Each of a motor's twelve stator teeth is wound by needle with 47 turns of 0.95 mm wire for a 200 V supply, and at both ends of the tooth something must keep the wire off the sharp sheet steel. The teeth are 10 mm wide between 36.8 and 52 mm from the motor's axis, and stand 30 degrees apart; the slots are lined with 0.18 mm paper whose ends need holding, the needle needs 2.4 mm between neighbouring coils, and at one end a circuit board lies 9 mm above the stack. The winding is later potted in epoxy and may reach 120 °C; 240,000 pieces are needed a year.

Glass-filled PBT insulates, stands the heat and moulds in thin walls. The parting lies on the face that rests on the stack, so the cheeks draw one way and the skirts the other.

A saddle 2 mm thick covers the tooth's end, with corners rounded 1.5 so that the wire isn't bent over an edge. Two cheeks leave 12.8 mm along the tooth for the coil. At the outer cheek the coil may build 6.2 mm, so it rises 2 + 6.2 = 8.2 mm above the stack. Cheeks 9 mm high hold it and meet the board.

The room beside the tooth is about 57 mm² a side, and 47 wires, about 1.02 mm over the enamel and stacked square, take 49.

The needle's 2.4 mm is measured square to the slot's middle, which makes the outer cheeks and the skirts' edges below them 24.7 mm wide; the full coil keeps to the same line. Measured straight across the tooth, it would allow 24.8 mm but leave only 2.4 × cos 15° = 2.32 mm between full coils and between the outer cheeks, 0.08 mm short.

Skirts reach 8 mm into the slots. They stand 0.2 mm off the steel, which leaves room for the paper, and they overlap its end so that no gap opens between the two. They are 1 mm thick at the root and taper by half a degree.

The model, in FreeCAD:

```python
"""Tooth insulator."""

import math
import FreeCAD as App
import Part
from FreeCAD import Vector

SLOTS = 12
TOOTH_W = 10
SHOE = 36.8
YOKE = 52
LINER, SADDLE, SADDLE_R, CHEEK_H, CHEEK_T, SKIRT_L, MOULD_DRAFT = 1.2, 2, 1.5, 9, 1.8, 8, 0.5
PAPER_ROOM = 0.2
NEEDLE_GAP = 2.4


def tan(degrees):
    return math.tan(math.radians(degrees))


def coil_half_width(u):
    return u * tan(180 / SLOTS) - NEEDLE_GAP / 2 / math.cos(math.radians(180 / SLOTS))  # the gap is square to the slot's middle


def make_cheek(x, thickness, half_width):
    """A plate that stands on z = 0 and narrows upwards on all four sides."""
    inset = CHEEK_H * tan(2 * MOULD_DRAFT)
    cheek = Part.makeWedge(
        x, 0, -half_width, -half_width + inset, x + inset,
        x + thickness, CHEEK_H, half_width, half_width - inset, x + thickness - inset,
    )
    cheek.rotate(Vector(0, 0, 0), Vector(1, 0, 0), 90)
    return cheek


def make_tooth_insulator():
    """A saddle with two cheeks on the tooth's end, and two skirts that reach into the slots and hold their paper."""
    inner, outer, flank = SHOE + LINER, YOKE - LINER, TOOTH_W / 2 + LINER
    shoe, yoke, tooth = SHOE + PAPER_ROOM, YOKE - PAPER_ROOM, TOOTH_W / 2 + PAPER_ROOM
    near, far = coil_half_width(SHOE) - 0.8, coil_half_width(outer)

    def skirt_outline(inset, z):
        """The skirt's closed outline at height z, drawn in by inset."""
        left, right, low = shoe + inset, yoke - inset, tooth + inset
        r = 0.4 - inset
        m = r * (1 - math.sqrt(0.5))
        start, end = Vector(left, low + r, z), Vector(right, low + r, z)
        a, b = Vector(left + r, low, z), Vector(right - r, low, z)
        sides = Part.makePolygon([
            end,
            Vector(right, far - inset, z),
            Vector(outer + inset, far - inset, z),
            Vector(outer + inset, flank - inset, z),
            Vector(inner - inset, flank - inset, z),
            Vector(inner - inset, near - inset, z),
            Vector(left, near - inset, z),
            start,
        ])
        return Part.Wire([
            Part.Arc(start, Vector(left + m, low + m, z), a).toShape(),
            Part.LineSegment(a, b).toShape(),
            Part.Arc(b, Vector(right - m, low + m, z), end).toShape(),
        ] + sides.Edges)

    skirt = Part.makeLoft([skirt_outline(0, 0), skirt_outline(SKIRT_L * tan(MOULD_DRAFT), -SKIRT_L)], True, True)
    other_skirt = skirt.mirror(Vector(0, 0, 0), Vector(0, 1, 0))

    length = outer - inner + 1
    saddle = Part.makeBox(length, TOOTH_W + 2 * LINER, SADDLE, Vector(inner - 0.5, -flank, 0))
    top_edges = [
        e for e in saddle.Edges
        if abs(e.CenterOfMass.z - SADDLE) < 1e-6 and abs(abs(e.CenterOfMass.y) - flank) < 1e-6
    ]
    saddle = saddle.makeFillet(SADDLE_R, top_edges)

    shoe_cheek = make_cheek(SHOE, LINER, near)
    yoke_cheek = make_cheek(outer, CHEEK_T, far)
    return saddle.multiFuse([shoe_cheek, yoke_cheek, skirt, other_skirt]).removeSplitter()


result = make_tooth_insulator()
Part.show(result)
```
